The pull-out trolley of a wheeled case locks when a sprung steel pin enters a hole in its outer tube. The tube's wall is thin aluminium and needs a lining there.

Requirements:
- Tube wall 1.2 mm thick, with a reamed 10 mm hole.
- Lock pin 8 mm across, with a 0.5 mm chamfer on its nose. Locked, it reaches 1.5 mm beyond the tube's outer face.
- A plastic slider passes inside the tube with 0.3 mm of play, so nothing may stand out there.
- The pin must drop in without hunting for the hole.
- Load: 315 N along the tube through the pin, when somebody jerks the case up by its trolley, and 1,000 N in the proof pull, which is 2,000 N on the grip, shared by two pins.
- It must not work loose or rust outdoors.
- 4,800 a year.

This is a small flanged bush, turned and parted off from stainless bar. Grade 303 cuts freely and resists rust.

The 8.5 mm bore leaves the pin 0.25 mm all round. The slider's play can set the pin 0.3 mm off centre, but the chamfer on its nose adds 0.5 mm of catch, so it still finds the hole. The seat is 10.04 mm across, a 0.04 mm press in the reamed hole, with a 0.2 mm lead at its inner edge. It is exactly as long as the wall is thick, so it ends flush inside and the slider passes. Only 1 mm of it grips, so it is pressed in with retaining compound, which also keeps water out from between steel and aluminium.

Outside, a flange 13 mm across and 1 mm thick stops it from being pushed through. It also lengthens the bore to 2.2 mm, all of it within the pin's full diameter. In the proof pull the pin then presses with 1,000 / (8 × 2.2) = 57 MPa on steel. The lead leaves 1 mm of the seat to bear on the tube, which sees 1,000 / (10 × 1) = 100 MPa; its aluminium, 6063-T6, yields at 170 MPa or more. A jerk of 315 N brings under a third of these stresses. Without the bush, the moving pin would wear directly on the aluminium's edge.

CAD program (OpenSCAD, mm):

```openscad
// Eyelet. Lines a lock hole, flush inside the tube.

$fn = 96;

TUBE_WALL = 1.2;
LOCK_D = 8;
EYELET_SEAT = 10.04;
EYELET_BORE = LOCK_D + 0.5;
EYELET_FLANGE = 13;
EYELET_RIM = 1;

bore = EYELET_BORE / 2;
seat = EYELET_SEAT / 2;
flange = EYELET_FLANGE / 2;

// A piece of revolution about Z, from corners [r, z].
module turned(profile) {
    rotate_extrude() polygon(profile);
}

turned([
    [bore, -TUBE_WALL],
    [seat - 0.2, -TUBE_WALL],
    [seat, 0.2 - TUBE_WALL],
    [seat, 0],
    [flange, 0],
    [flange, EYELET_RIM],
    [bore, EYELET_RIM]
]);
```
